Two toothed belts in a robot's wrist are endless and run on fixed centres, so each needs a roller that can be shifted to take up 3 mm of belt length. The roller is a 6201 ball bearing (12 × 32 × 10). Design what carries it.

Each sits on an 8 mm round spacer and is held by a single M4 screw through it. Measured from the spacer's top, one belt's middle runs 9.75 mm up, the other's 4.75. One design should serve both.

The belt presses on the roller with about 100 N. A fitter sets the tension with a spanner while the screw is loose, in a space little wider than the roller. 800 a year.

Turning a pin about an off-centre screw shifts the roller without slots or a second screw. The 4.5 mm hole lies 2.5 mm off the pin's axis, so half a turn moves the roller by 5 mm.

A 16 mm collar, 4.75 thick, stands beside a 10 mm long journal for the bearing. With the collar down, the bearing's middle is 4.75 + 5 = 9.75 mm up. Turned over, it is 5 mm up, within 0.25 of the other belt. One piece thus serves both places.

Between hole and journal only 1.25 mm of wall is left, so the piece is 42CrMo4. It is turned, and the journal is 12.01 mm for a light press fit. Two flats, 13 mm across, are milled on the collar for the spanner. The belt tries to turn the pin with 100 N × 2.5 mm = 0.25 N m, which the tightened screw holds by friction.

The part in build123d (millimetres):

```python
"""Idler eccentric."""

from types import SimpleNamespace as Sizes
from build123d import *

CLEAR = {2: 2.4, 3: 3.4, 4: 4.5, 5: 5.5, 6: 6.6, 8: 9, 10: 11, 12: 13.5, 20: 22}
NIP, FLOAT = 0.01, 0.02  # interference of a bearing's ring, and play of one that slides or is bonded
MINIATURE = 10  # a bearing's ring under this bore is bonded: a press would take up its play
LEAD = 0.5  # lead-in chamfer
CENTRE = [(0, 0)]
BEARINGS = {"6205": (25, 52, 15), "6003": (17, 35, 10), "6002": (15, 32, 9), "6001": (12, 28, 8), "6906": (30, 47, 9),
            "6805": (25, 37, 7), "6802": (15, 24, 5), "6201": (12, 32, 10), "698": (8, 19, 6), "6810": (50, 65, 7), "MR128": (8, 12, 3.5), "MR117": (7, 11, 3)}
IDLER = Sizes(bearing="6201", left=(-41, 25), right=(-47, 23), throw=2.5, collar=16, flats=13, foot=4.75, spacer=(4.3, 8, 4))  # on an eccentric, which takes up 3 mm of either belt's length
UP = (Align.CENTER, Align.CENTER, Align.MIN)


def boss(plane, d, z0, z1, spots=CENTRE, mode=Mode.ADD, d1=None):
    """Round bosses on a seat, from z0 to z1."""
    with Locations(plane):
        with Locations(*[(x, y, z0) for x, y in spots]):
            if d1:
                Cone(d / 2, d1 / 2, z1 - z0, align=UP, mode=mode)
            else:
                Cylinder(d / 2, z1 - z0, align=UP, mode=mode)


def bore(plane, d, depth, spots=CENTRE, top=0, lead=0):
    """Holes down from a seat, with a lead-in if they take a fit."""
    boss(plane, d, top - depth, top, spots, Mode.SUBTRACT)
    if lead:
        boss(plane, d, top - lead, top, spots, Mode.SUBTRACT, d + 2 * lead)


def contour(steps, sign, lead=LEAD):
    """The (radius, z) corners of turned steps (d, z0, z1), outside (1) or inside (-1), each proud edge chamfered."""
    points = []
    for k, (d, z0, z1) in enumerate(steps):
        for z, other, way in ((z0, k - 1, 1), (z1, k + 1, -1)):
            proud = sign * (d - steps[other][0]) / 2 if 0 <= other < len(steps) else 9
            edge = min(lead, round(proud / 3, 1), round((z1 - z0) / 4, 1)) if d and proud > 0.5 else 0
            points += [(d / 2 - sign * edge, z), (d / 2, z + way * edge)][::way] if edge else [(d / 2, z)]
    return points


def turned(steps, lead=LEAD):
    """The body of a turned piece about z, from its outside and inside steps."""
    outside, inside = steps
    inside = inside or [(0, outside[0][1], outside[-1][2])]
    points = contour(outside, 1, lead) + contour(inside, -1, lead)[::-1]
    revolve(Plane.XZ * Face(Wire.make_polygon([(r, z, 0) for r, z in points])), Axis.Z)


def shaft_seat(code):
    return BEARINGS[code][0] + (NIP if BEARINGS[code][0] > MINIATURE else -FLOAT)


ECCENTRIC = ([(IDLER.collar, 0, IDLER.foot), (shaft_seat(IDLER.bearing), IDLER.foot, IDLER.foot + BEARINGS[IDLER.bearing][2])], [])
ECCENTRIC_L = ECCENTRIC[0][-1][2]

with BuildPart() as eccentric:
    turned(ECCENTRIC)
    Box(IDLER.flats, 40, 40, mode=Mode.INTERSECT)
    bore(Plane.XY, CLEAR[4], ECCENTRIC_L, [(0, -IDLER.throw)], top=ECCENTRIC_L)

result = eccentric.part
```
